- Job: top sheet of a drone's two-deck frame; the other deck, 3 mm thick, lies 26 mm below. It ties four arms, four propeller guards and the battery bay together.
- Datum: deck centre; nose at −Y.
- Arms below, on the diagonals: two M3 bolts each, 76 mm out and 19 mm to either side. Each arm lifts with 20 N, 185 mm out; its 89 mm radius propeller needs free air.
- Guards, 3 mm thick, butt on at 165 mm on ±X and ±Y, 47.5 mm wide. Splices lie across on top, with M3 at 156 mm.
- Pillars on top: M3 at (±50, ±59), 4 mm pegs at (±50, ±46).
- Posts, 12 mm, at (±132, 0); their M3 flange bolts at Y ±16.5.
- Battery 66 mm wide, Y −96 to 19; 20 mm straps at Y −27 and 5; stop bolts at X 0, Y −117, −103, 29, 37.
- Battery socket 30 × 15 mm at (0, 80).
- Cables pass at both sides; a controller under the centre needs access.
- Ten a year.

Everything here meets a flat sheet, so I rout the deck from 3 mm phenolic laminate. It insulates and lets radio through. Its thickness equals the guards', so a splice lies flat across each seam.

An arm's thrust bends the frame most at its centre, by up to 20 × 185 = 3,700 N mm, which two decks, 29 mm apart from middle to middle, carry as a 128 N push in this sheet.

The edge runs 86 mm out along each arm. That leaves 99 mm to the motor axis, 10 mm outside the blades. Four tongues reach out to the guards.

A 44 × 46 mm hatch opens over the controller, and two 32 × 40 mm windows at X ±62 pass the cables. Three more windows take out laminate. The strap slots are 25 × 4 mm, 69 mm apart, so the straps run straight down the pack's flanks.

The pillar screws are countersunk from below. The sheet is therefore routed underside up, and every hole is cut in one set-up.

CAD program (build123d, mm):

```python
"""Upper deck."""

from math import atan2, cos, degrees, hypot, radians, sin, sqrt, tan
from build123d import *

THICK = 3
M3_CLEAR = 3.2
M3_SINK = 6.8  # countersink for ISO 10642
FIT = 0.3  # play of a printed seat
MOTOR_R = 185  # centre line to motor axis
OUTER_BOLT = (76, 19)
DECK_FLAT = 86  # centre line to the deck's edge along an arm
DECK_DIAMOND = DECK_FLAT * sqrt(2)
GUARD_IN = 90
GUARD_SWEEP = 80.5
GUARD_SEAM, ROOT_SPLICE_BOLTS = 165, (156, 175)
NOSE_W, NOSE_NECK = 32, 24
WINDOW_R = 8
CABLE_WAY = (32, 40)
UPPER_WAYS = [(-62, 0), (62, 0)]
HATCH = (44, 46)  # over the flight controller
UPPER_WINDOWS = [(0, -60, 48, 54), (0, 0, *HATCH), (0, 54, 44, 20), (-100, 0, 26, 26)]  # X, Y, width, length
BATTERY = (66, 115, 44)  # 334 cm3 for 650 g of cells
BATTERY_NOSE = -96
BATTERY_TAIL = BATTERY_NOSE + BATTERY[1]
END_PAD_T = 2
STOP_BOLTS = (5, 19)
STOP_Y = BATTERY_NOSE - END_PAD_T
TAIL_STOP_BOLTS = (10, 18)
STRAPS_Y = (-27, 5)
STRAP_SLOT = (25, 4)
STRAP_SLOTS = 69
PILLAR_X = 50
PILLAR_Y = 52.5
PILLAR_PITCH = 13
PEG_D = 4
POST_X = 132
POST_D = 12
FLANGE_PITCH = 33
INLET_Y = 80
INLET_R = 3
INLET_WINDOW = (34, 19)
UP, DOWN = (0, 0, 1), (0, 0, -1)


def polar(r, angle, x=0, y=0):
    return x + r * cos(radians(angle)), y + r * sin(radians(angle))


def turned(point, angle):
    return polar(hypot(*point), degrees(atan2(point[1], point[0])) + angle)


def grid(dx, dy, x=0, y=0):
    return [(x + i * dx / 2, y + j * dy / 2) for i in (-1, 1) for j in (-1, 1)]


def pairs(point, first=0):
    """A pair of holes astride each of the four arms."""
    return [turned((point[0], side * point[1]), first + 90 * k) for k in range(4) for side in (-1, 1)]


def about_x(corners):
    """Half an outline, completed by its mirror image."""
    return corners + [(x, -y, *r) for x, y, *r in corners[::-1] if y]


def about_xy(corners):
    """A quarter of an outline, completed about both axes."""
    return about_x(corners + [(-x, y, *r) for x, y, *r in corners[::-1] if x])


def outline(corners):
    """A face through corners (x, y) or (x, y, radius)."""
    face = Face(Wire.make_polygon([c[:2] for c in corners]))
    for x, y, r in (c for c in corners if len(c) == 3):
        face = face.fillet_2d(r, [face.vertices().sort_by_distance((x, y, 0))[0]])
    return face


def at(x, y, z, way=UP):
    """A place whose own z points the given way: a screw's head, a hole's mouth."""
    return Plane((x, y, z), z_dir=way).location


GUARD_CENTRE = polar(MOTOR_R, 45)
GUARD_END = 45 - GUARD_SWEEP  # where the ring runs out into a straight


def guard_edge(r, x=None, y=None):
    """The point with that x or y on the straight that leaves the ring at radius r."""
    x0, y0 = polar(r, GUARD_END, *GUARD_CENTRE)
    slope = -1 / tan(radians(GUARD_END))
    return (x, y0 + (x - x0) * slope) if y is None else (x0 + (y - y0) / slope, y)


SEAM_HALF = guard_edge(GUARD_IN, x=GUARD_SEAM)[1]
ARM_BOLTS = pairs(OUTER_BOLT, 45)
FLANGE_BOLTS = grid(2 * POST_X, FLANGE_PITCH)
PILLAR_SCREWS = grid(2 * PILLAR_X, 2 * PILLAR_Y + PILLAR_PITCH)
PILLAR_PEGS = grid(2 * PILLAR_X, 2 * PILLAR_Y - PILLAR_PITCH)
STOP_SPOTS = [(0, STOP_Y - y) for y in STOP_BOLTS] + [(0, BATTERY_TAIL + y) for y in TAIL_STOP_BOLTS]


def windows(rows, ways=(), way=CABLE_WAY):
    with BuildSketch() as plan:
        for x, y, width, length in rows + [(*spot, *way) for spot in ways]:
            with Locations((x, y)):
                RectangleRounded(width, length, WINDOW_R)
    return plan.sketch


waist = guard_edge(GUARD_IN, y=NOSE_NECK / 2)[0]
with BuildPart() as deck:
    with BuildSketch():
        add(outline(about_xy([(GUARD_SEAM, SEAM_HALF), (DECK_DIAMOND - SEAM_HALF, SEAM_HALF, 30),
                              (NOSE_W / 2, DECK_DIAMOND - NOSE_W / 2, 12), (NOSE_NECK / 2, waist, 6), (SEAM_HALF, GUARD_SEAM)])))
        add(windows(UPPER_WINDOWS, UPPER_WAYS), mode=Mode.SUBTRACT)
        with Locations(*[(side * STRAP_SLOTS / 2, y) for side in (-1, 1) for y in STRAPS_Y]):
            SlotOverall(*STRAP_SLOT, rotation=90, mode=Mode.SUBTRACT)
        with Locations((0, INLET_Y)):
            RectangleRounded(*INLET_WINDOW, INLET_R + 1, mode=Mode.SUBTRACT)
    extrude(amount=THICK)
    with Locations(*ARM_BOLTS, *FLANGE_BOLTS, *STOP_SPOTS, *[polar(ROOT_SPLICE_BOLTS[0], 90 * k) for k in range(4)]):
        Hole(M3_CLEAR / 2)
    with Locations(*PILLAR_PEGS):
        Hole((PEG_D + FIT) / 2)
    with GridLocations(2 * POST_X, 0, 2, 1):
        Hole((POST_D + FIT) / 2)
    with Locations(*[at(x, y, 0, DOWN) for x, y in PILLAR_SCREWS]):
        CounterSinkHole(M3_CLEAR / 2, M3_SINK / 2, counter_sink_angle=90)

result = deck.part
```
